This lid closes a drone's 56 g battery pack and hangs it from the craft. The pack slides in forward by hand, often in poor light. 300 a year.

Zero is the case's rim and centre; y points rearward.
- Case: rim 34 x 64.5, inside 31 x 61.
- Cells: y = -26.3 to 25.7, tops at -1.5. They swell, so nothing hard may lie over them below the rim.
- Craft's shoe: 30 wide, 62 long, 1.2 thick, underside at 1.5. Behind y = 28 it tapers by 0.3 above and below. Its top is raised 0.3 at y = -27 to -24. Reach over its edges only beyond x = ±13.
- Latch barb under the shoe: 8 wide, 1.2 deep, steep face at y = -29.2, sloping away to -25.6.
- XT30 plug: body 10.2 x 5.2 x 4, mating face at y = 17, centre at 4.1. It must carry no weight. Two 1.6 mm leads go down at y = 28.
- Room for the plug's cover: 13.1 wide, up to 8.2.

Hooks, a blind pocket and a hollow hood on one thin plate would need slides in a mould. At 300 a year I print the lid from PA12 powder instead.

The plate is 1.2 mm thick. Two hooked rails, 60 mm long, reach 1.8 mm over the shoe's edges. They keep 0.3 mm of play nearly everywhere, so printed parts still slide. Only over the last 6 mm at the rear is there none above the shoe, so they rest on it for 4 mm, as far as its taper; in front its raised pad does the same. The pack therefore hangs at both ends, at a set height. The plug has 0.15 mm of play all round in its seat and is bonded there in a gauge that locates on the rails, so it carries nothing. The hooks' front ends flare by 0.7 mm to find the shoe by feel.

The barb drops 0.9 mm into a pocket with a closed 0.8 mm floor. That floor lies ahead of the cells, so it cannot press on them. At the rear a hood 12.5 mm wide holds the plug and covers its leads. Four small lugs centre the lid in the case.

The part in CadQuery (millimetres):

```python
"""Battery lid, with the case's rim at z = 19. Its two hooked rails take the craft's shoe, a blind pocket ahead of the cells takes the barb, and a hood at the rear holds the plug and covers its leads."""

import cadquery as cq

BAY = 12  # the rails' channels are cut from here outward
SUPPLY_X = 2.5
WALL = 1.2
PRINT_PLAY = 0.3
CASE_Z = 1.5
CASE_H = 17.5
CASE_WALL = 1
CASE_NECK = (33, 63)
CASE_RIM = (34, 64.5)
LID_Z = CASE_Z + CASE_H
CELL_L = 52
CELL_Y = -0.3
PACK_BOARD_Y = 28
PACK_LEAD_D = 1.6
SHOE_Z = LID_Z + WALL + PRINT_PLAY
SHOE_W = 30
HOOK_L = 60
HOOK_X = 13.2
RAMP_L = 3
MOUTH = 0.7
PAD_Y = 27  # the pack hangs on pads at both ends, which lift it to the socket's height; below and beside them the rails keep their play
TONGUE_W = 10
BARB_Y = -29.2
BARB_L = 3.6
BARB_PLAY = 0.5
POCKET_FLOOR = 0.8
XT_W = 10.2
XT_H = 5.2
XT_PLUG_L = 4
XT_CUP_D = 2.6
XT_FACE_Y, XT_Z, HOOD_W = 17, SHOE_Z + XT_H / 2, 12.5
HOOD_Z = SHOE_Z + XT_H + WALL


def rail_section(y, play, above, flare=0.0, inner=HOOK_X):
    """The left edge of the shoe at y, grown by play downward and outward, by above upward, and by flare more upward and outward."""
    low, high, edge = SHOE_Z - play, SHOE_Z + WALL + above + flare, SHOE_W / 2 + play + flare
    return cq.Wire.makePolygon([cq.Vector(x, y, z) for x, z in ((inner, low), (edge, low), (edge, high), (inner, high))], close=True)


top, nose, mouth, pocket_w = LID_Z + WALL, -CASE_RIM[1] / 2, -HOOK_L / 2, TONGUE_W - 1
catch, ramp, back = BARB_Y - BARB_PLAY, BARB_Y + 0.6 + BARB_PLAY, PACK_BOARD_Y + PACK_LEAD_D / 2 + 0.5

channel = cq.Solid.makeLoft(
    [
        rail_section(y, PRINT_PLAY, above, flare, BAY)
        for y, above, flare in (
            (mouth, PRINT_PLAY, MOUTH),
            (mouth + RAMP_L, PRINT_PLAY, 0),
            (PAD_Y - 2 * RAMP_L, PRINT_PLAY, 0),
            (PAD_Y - RAMP_L, 0, 0),
            (-mouth, 0, 0),
        )
    ],
    True,
)
hook = (
    cq.Workplane("XZ")
    .moveTo(HOOK_X, top)
    .lineTo(SHOE_W / 2 + PRINT_PLAY + WALL, top)
    .lineTo(SHOE_W / 2 + PRINT_PLAY + WALL, top + 2 * (WALL + PRINT_PLAY))
    .lineTo(HOOK_X, top + 2 * (WALL + PRINT_PLAY))
    .close()
    .extrude(HOOK_L / 2, both=True)
    .cut(cq.Workplane(obj=channel))
)
bevel = (
    cq.Workplane("YZ", origin=(pocket_w / 2 + POCKET_FLOOR, 0, 0))
    .polyline([(nose, top - MOUTH), (mouth, top), (nose, top)])
    .close()
    .extrude(CASE_RIM[0])
)
pocket = (
    cq.Workplane("YZ")
    .polyline([(catch, top), (catch, LID_Z), (ramp, LID_Z), (BARB_Y + BARB_L, top)])
    .close()
    .extrude(pocket_w / 2, both=True)
)
floor = (
    cq.Workplane("YZ")
    .polyline([(catch - 0.6, LID_Z), (catch - 0.6, LID_Z - POCKET_FLOOR), (ramp, LID_Z - POCKET_FLOOR), (CELL_Y - CELL_L / 2, LID_Z)])
    .close()
    .extrude(pocket_w / 2 + POCKET_FLOOR, both=True)
)
hood = (
    cq.Workplane("YZ")
    .polyline([(XT_FACE_Y, top), (back + WALL, top), (back + WALL, HOOD_Z), (XT_FACE_Y, HOOD_Z)])
    .close()
    .extrude(HOOD_W / 2, both=True)
    .edges(">Y and >Z")
    .fillet(6)
)
chamber_z = XT_Z + XT_CUP_D / 2 + PRINT_PLAY
chamber = (
    cq.Workplane("YZ")
    .polyline([(XT_FACE_Y + XT_PLUG_L, LID_Z), (back, LID_Z), (back, chamber_z), (XT_FACE_Y + XT_PLUG_L, chamber_z)])
    .close()
    .extrude(SUPPLY_X + XT_CUP_D / 2 + PRINT_PLAY, both=True)
    .edges(">Y and >Z")
    .fillet(5)
)
plug = cq.Workplane("XY", origin=(0, XT_FACE_Y + XT_PLUG_L / 2, XT_Z)).box(XT_W + PRINT_PLAY, XT_PLUG_L, XT_H + PRINT_PLAY)

# locating lugs, beyond the cells' ends
lug_x, lug_y = [size / 2 - CASE_WALL - PRINT_PLAY - 1.5 for size in CASE_NECK]
lugs = cq.Workplane("XY", origin=(0, 0, LID_Z - 0.4)).rarray(2 * lug_x, 2 * lug_y, 2, 2).box(3, 3, 0.8)

result = (
    cq.Workplane("XY", origin=(0, 0, LID_Z))
    .box(*CASE_RIM, WALL, centered=(True, True, False))
    .edges("|Z")
    .fillet(1.5)
    .cut(bevel)
    .cut(bevel.mirror("YZ"))
    .union(hook)
    .union(hook.mirror("YZ"))
    .union(lugs)
    .union(floor)
    .cut(pocket)
    .union(hood)
    .cut(chamber)
    .cut(plug)
)
```
